- Body of a wall-mounted, insulated enclosure for a 160 A fuse switch; 20,000 a year.
- Datum: centre of the wall face, z outward; mm.
- Neighbouring boxes: faces at x ±110 and y ±160. Openings 250 long in the x faces and 150 in the y faces, z 9 to 103. One foam seal per joint, in a track 1.5 to 7 outside the opening. Connectors pushed over the openings' front and back edges draw two boxes onto the seal; they span both frames, 41.8 at the front edge and 43.8 at the back.
- Cover: lands at z 128. M14 x 2 screws at (±97.5, ±147.5) reach 21 deep, at 2.5 N·m. Its groove, 7.5 deep, runs 103.1 to 108.4 from the middle in x (50 more in y) and cuts the corners inside the screws. The 4.5 high foam in it needs a one-third squeeze.
- Wall screws up to 4.5, on the cover screws' centres.
- Equipment plate: four holders, seated at z 15 at (±50, ±125), with 4.2 tapping screws. Accessories use the same 25 grid.
- Class II, IP65, IK08.

The box must insulate, take knocks and seal on five sides, so it is injection moulded in polycarbonate. The core forms the inside and four slides form the flange frames.

Each corner column serves two screws. An M14 thread bore 23 mm deep takes the cover screw; below it a narrower bore leads to a 5.5 mm hole for the wall screw. The columns stand outside the seal line, so neither screw needs sealing.

A tongue 4.5 mm high follows the cover's groove. With the cover down on the columns it leaves 3 mm for the 4.5 mm foam, the required third.

The top and left frames have an open groove 4.5 mm deep for a seal. The other two have a rib in the same track, so any joint has one seal and one rib. Pegs and sockets line the boxes up.

Corners are cored from behind and from the front to avoid thick lumps. Floor bosses, 10.5 mm across at the foot, stand on the 25 mm grid, with 3.5 mm pilot holes.

The model, in FreeCAD:

```python
"""Box."""

import math

import FreeCAD as App
import Part
from FreeCAD import Vector

DRAFT = 0.6
WALL = 3
HALF_X = 110
HALF_Y = 160
LONGER = HALF_Y - HALF_X
RIM_Z, LEDGE_Z, CHANNEL_Z = 128, 123, 105
CORNER_R = 12.5
ROOM, ROOM_CHAMFER = 89.3, 19
RIM, RIM_CHAMFER = 102, 36.5
TONGUE, TONGUE_T, TONGUE_H = 104.2, 3, 4.5
FIN = 4.5  # lips and ribs stand this high on the flange faces
MOUTH, MOUTH_Z, MOUTH_DEEP, MOUTH_STEP = 35, (9, 103), 6.5, 1.5  # a flange opening ends this far from the corners
LIP = 1.5
BEAD = 5.5
RIB_AT, RIB_T = 22, 3
PEG_AT, PEG_Z, PEG_D, PEG_H = 45, 120, 4, 2
COLUMN_R = (9, 10.2)
GRID = 25
BOSS_D, BOSS_Z, PILOT_D = 10.5, 15, 3.5
RIM_BOSS, RIM_BOSS_D, RIM_BOSS_Z = 95.5, 9.5, 119
THREAD_D = 14
THREAD_L = 21
WALL_HOLE_D, WALL_BORE_D = 5.5, 11.8  # for wall screws to 4.5; the bore lies within the thread's crests
# Round features are placed by x, y and a turn that hides their seam in a wall
CORNERS = [(i * (HALF_X - CORNER_R), j * (HALF_Y - CORNER_R), turn)
           for i, j, turn in ((-1, 1, 33), (1, 1, 303), (1, -1, 213), (-1, -1, 123))]
UP = Vector(0, 0, 1)
FLAT = [App.Placement()]


def outline(points, z, inset, r):
    """A convex counterclockwise polygon, moved in by the inset; r rounds square corners."""
    points = [Vector(x, y, z) for x, y in points]
    corners, arcs = [], []
    for a, b, c in zip(points[-1:] + points[:-1], points, points[1:] + points[:1]):
        p, q = (b - a).normalize(), (c - b).normalize()
        corner = b + (q - p) * (inset / p.cross(q).z)
        corners.append(corner)
        s = r - inset
        arcs.append((corner - p * s, corner + (q - p) * (s * (1 - math.sqrt(0.5))), corner + q * s))
    if not r:
        return Part.makePolygon(corners + corners[:1])
    edges = []
    for arc, following in zip(arcs, arcs[1:] + arcs[:1]):
        edges.append(Part.Arc(*arc).toShape())
        edges.append(Part.LineSegment(arc[2], following[0]).toShape())
    return Part.Wire(edges)


def grow(points, start, end, draft=DRAFT, on=FLAT, r=0):
    """Extrudes an outline from start to end on each plane, narrowing by the draft."""
    inset = abs(end - start) * math.tan(math.radians(draft))
    solid = Part.makeLoft([outline(points, start, 0, r), outline(points, end, inset, r)], True, True)
    return [solid.transformed(plane.toMatrix()) for plane in on]


def pad(width, y, start, end, x=(0,), **how):
    """A rectangle at each x, from y[0] to y[1] or y long about the middle."""
    y0, y1 = y if isinstance(y, tuple) else (-y / 2, y / 2)
    solids = []
    for u in x:
        x0, x1 = u - width / 2, u + width / 2
        solids += grow([(x0, y0), (x1, y0), (x1, y1), (x0, y1)], start, end, **how)
    return solids


def boss(d, start, end, at, draft=DRAFT, on=FLAT):
    height = abs(end - start)
    radii = [d / 2, d / 2 - height * math.tan(math.radians(draft))]
    if end < start:
        radii.reverse()
    solids = []
    for x, y, turn in at:
        base = Vector(x, y, min(start, end))
        solid = Part.makeCone(*radii, height, base) if draft else Part.makeCylinder(d / 2, height, base)
        solid = solid.rotated(base, UP, turn)
        solids += [solid.transformed(plane.toMatrix()) for plane in on]
    return solids


def prism(points, start, end, flips=((1, 1),), **how):
    """A polygon and its mirror images."""
    solids = []
    for i, j in flips:
        corners = [(i * x, j * y) for x, y in points]
        turn = sum(a[0] * b[1] - a[1] * b[0] for a, b in zip(corners, corners[1:] + corners[:1]))
        solids += grow(corners if turn > 0 else corners[::-1], start, end, **how)
    return solids


QUARTERS = ((1, 1), (-1, 1), (1, -1), (-1, -1))


def octagon(half, chamfer=None):
    """Parallel to the rim, unless a chamfer is given."""
    c, y = chamfer or RIM_CHAMFER + (half - RIM) * (2 - math.sqrt(2)), half + LONGER
    side = [(half - c, -y), (half, c - y), (half, y - c), (half - c, y)]
    return side + [(-u, -v) for u, v in side]


def flange_plane(nx, ny):
    """A side of the box: x along it, y out from the wall, z out of that side."""
    return App.Placement(Vector(nx * HALF_X, ny * HALF_Y, 0),
                         App.Rotation(Vector(-ny, nx, 0), UP, Vector(nx, ny, 0)))


def loop(half, out, start, end, **how):
    """The outline that runs round a flange opening, so far outside it."""
    return pad(2 * (half - MOUTH + out), (MOUTH_Z[0] - out, MOUTH_Z[1] + out), start, end, r=max(1, out + 0.5), **how)


def join(shape, solids):
    return shape.fuse(solids).removeSplitter()


skin, flange_z, web_z = RIM + 1, RIM_Z - 2.5, CHANNEL_Z - 2
hollow = [(76, 136), (86, 126), (skin, 126), (skin, 137), (87, skin + LONGER), (76, skin + LONGER)]
floor_bosses = [(i * GRID, j * GRID, 0) for i in range(-3, 4) for j in range(-5, 6) if abs(i) == 3 or abs(j) == 5]
rim_bosses = [(s * RIM_BOSS, j * GRID, 90 + 90 * s) for s in (-1, 1) for j in range(-4, 5)]
rim_bosses += [(i * GRID, s * (RIM_BOSS + LONGER), 180 + 90 * s) for s in (-1, 1) for i in range(-2, 3)]

box = pad(2 * HALF_X, 2 * HALF_Y, 0, RIM_Z, r=CORNER_R, draft=0)[0]
box = join(box, prism(octagon(TONGUE + TONGUE_T), RIM_Z, RIM_Z + TONGUE_H, draft=2))
box = box.cut(prism(octagon(TONGUE), RIM_Z + TONGUE_H, RIM_Z, draft=2))
box = box.cut(prism(octagon(RIM, RIM_CHAMFER - 2), RIM_Z, LEDGE_Z))
box = box.cut(prism(octagon(ROOM, ROOM_CHAMFER), LEDGE_Z, WALL))
# The corners are cored from behind and from the front
box = box.cut(prism(hollow, 0, web_z, QUARTERS, draft=0.5))
box = box.cut(prism([(77, 136.5), (86.5, 127), (94.5, 127), (77, 144.5)], web_z, LEDGE_Z - WALL, QUARTERS))
box = box.cut(prism([(72, skin + LONGER), (skin, 122), *hollow[3:5]], RIM_Z, CHANNEL_Z, QUARTERS))
# Four flange frames; the first of each pair carries a seal, the second the rib that a neighbour's seal bears on
for half, normals, ribs in ((HALF_X, ((0, 1), (0, -1)), (-50, 50)), (HALF_Y, ((-1, 0), (1, 0)), range(-100, 101, 50))):
    sides = [flange_plane(*n) for n in normals]
    box = box.cut(pad(2 * (half - RIB_AT), (WALL, flange_z), 0, -FIN, draft=1, on=sides))
    box = join(box, pad(2 * (half - MOUTH + LIP + BEAD + 2), (0, MOUTH_Z[1] + LIP + BEAD + 2), -FIN, 0, r=2, draft=1, on=sides))
    box = box.cut(loop(half, LIP + BEAD, 0, -FIN, draft=1, on=sides))
    box = join(box, loop(half, BEAD, -FIN, 0, draft=1, on=sides[1:]))
    box = box.cut(loop(half, 2 * LIP, 0, -FIN, draft=1, on=sides[1:]))
    box = join(box, loop(half, LIP, -FIN, 0, draft=1, on=sides))
    box = box.cut(loop(half, 0, 0, -MOUTH_DEEP, draft=1, on=sides))
    box = join(box, pad(3, (MOUTH_Z[0] - 1, MOUTH_Z[0] + MOUTH_STEP), -MOUTH_DEEP, -1.5, x=ribs, draft=3, on=sides))
    box = box.cut(loop(half, -MOUTH_STEP, -MOUTH_DEEP, -27, on=sides))
    box = box.cut(pad(2 * (RIB_AT - RIB_T), (WALL, flange_z), 0, -CORNER_R, x=(-half, half), draft=1, on=sides))
    # Peg and socket that line up the next box
    box = join(box, pad(2.5, (MOUTH_Z[1] + 8.5, flange_z + 1), -FIN, 0, x=(half - PEG_AT - 5, PEG_AT + 5 - half), draft=1, on=sides))
    box = join(box, pad(10, (PEG_Z - 4, flange_z + 1), -FIN, 0, x=(PEG_AT - half,), draft=1, on=sides))
    box = box.cut(pad(PEG_D + 0.6, (PEG_Z - 2.3, flange_z - 1), 0, -FIN, x=(PEG_AT - half,), draft=1, on=sides))
    box = join(box, pad(10, (PEG_Z + 3.5, flange_z + 1), -FIN, 0, x=(half - PEG_AT,), draft=1, on=sides))
    box = join(box, pad(PEG_D - 1, (PEG_Z, flange_z), -FIN, 0, x=(half - PEG_AT,), draft=1, on=sides))
    box = join(box, boss(PEG_D, -FIN, PEG_H, [(half - PEG_AT, PEG_Z, 0)], draft=1, on=sides))
    box = box.cut(pad(2, (MOUTH_Z[1] + LIP + BEAD - 0.5, MOUTH_Z[1] + 10), 0, -1.5, x=(half - PEG_AT - 7.5, PEG_AT + 7.5 - half), draft=1, on=sides))
    # Channels before and behind each frame keep the walls even
    plans = [App.Placement(Vector(), App.Rotation(Vector(ny, -nx, 0), Vector(nx, ny, 0), UP)) for nx, ny in normals]
    far, end = HALF_Y - half, half - MOUTH - MOUTH_STEP
    inner, outer = far + ROOM + 2.3, far + RIM - 0.2
    channel = [(end, inner), (end, outer - 6), (end - 6, outer), (6 - end, outer), (-end, outer - 6), (-end, inner)]
    box = box.cut(prism(channel, LEDGE_Z, CHANNEL_Z, on=plans))
    box = box.cut(pad(2 * end, (inner - 0.5, far + skin), 0, MOUTH_Z[0] - LIP, draft=1, on=plans))
    rim_ribs = [GRID * (k + 0.5) for k in range(-3, 3)] if half == HALF_X else (-84, -34, 34, 84)
    box = join(box, pad(1.6, (outer - 2.5, outer + 1), CHANNEL_Z, LEDGE_Z, x=rim_ribs, on=plans))

columns = [Part.makeCone(*COLUMN_R, flange_z - WALL, Vector(x, y, WALL)).rotated(Vector(x, y, 0), UP, turn)
           for x, y, turn in CORNERS]
box = join(box, columns)
box = join(box, boss(2 * COLUMN_R[0], WALL, 0, CORNERS, draft=1))
box = join(box, boss(2 * COLUMN_R[1], flange_z, RIM_Z, CORNERS, draft=1))
box = box.cut(boss(THREAD_D, RIM_Z, RIM_Z - THREAD_L - 2, CORNERS, draft=0))
box = box.cut(boss(WALL_BORE_D, RIM_Z - THREAD_L - 2, WALL + 1, CORNERS, draft=0.5))
box = box.cut(boss(WALL_HOLE_D, WALL + 1, 0, CORNERS, draft=1))
box = join(box, boss(BOSS_D, WALL, BOSS_Z, floor_bosses, draft=4))
box = box.cut(boss(PILOT_D, BOSS_Z, WALL, floor_bosses))
box = join(box, boss(RIM_BOSS_D, CHANNEL_Z, RIM_BOSS_Z, rim_bosses))
box = box.cut(boss(PILOT_D, RIM_BOSS_Z, CHANNEL_Z + 1, rim_bosses))
box = box.cut(boss(PILOT_D + 2, RIM_BOSS_Z, RIM_BOSS_Z - 1.5, rim_bosses, draft=0))

result = box.removeSplitter()
Part.show(result)
```
